Two rubber cushions grip the top plate of a strut, and one nut on the rod clamps the whole stack. This piece decides how far the nut can squeeze the rubber.

- It sits on the rod's 14 mm stem, between two flat-centred steel washers.
- The plate between the cushions is 7 mm thick with a 28 mm bore. At least 3 mm of rubber must fit between the bore and this piece.
- Each cushion stands 13.5 mm above its face of the plate when free. It should be squeezed by 2 to 3 mm.
- The nut clamps with about 25 kN, and the length must not change under it.
- Salt water can reach it.
- Yearly need: 20,000.

Length is the function here. With each cushion at 11 mm, the squeeze is 2.5 mm, and the spacer is 7 + 2 × 11 = 29 mm long. The nut then tightens against steel, and the rubber's preload doesn't depend on the torque.

The 14.2 mm bore slides over the stem. A 20 mm outside diameter leaves 4 mm for rubber in the plate's bore. The smallest section is at the ends, where 0.3 mm chamfers leave about 124 mm². There 25 kN gives 200 MPa, well below the 355 MPa yield of S355.

It is cut from tube, bored and zinc plated against the salt.

The part in CadQuery (millimetres):

```python
"""Spacer."""

import cadquery as cq

PLATE_T = 7
CUSHION_H = 11
STEM_M = 14
STEM_HOLE = STEM_M + 0.2
SPACER_D, SPACER_L = 20, PLATE_T + 2 * CUSHION_H  # limits the cushions' squeeze

d = SPACER_D
hole = STEM_HOLE
length = SPACER_L
edge = 0.3

result = (
    cq.Workplane("XY")
    .circle(d / 2)
    .circle(hole / 2)
    .extrude(length)
    .edges("%CIRCLE")
    .chamfer(edge)
)
```
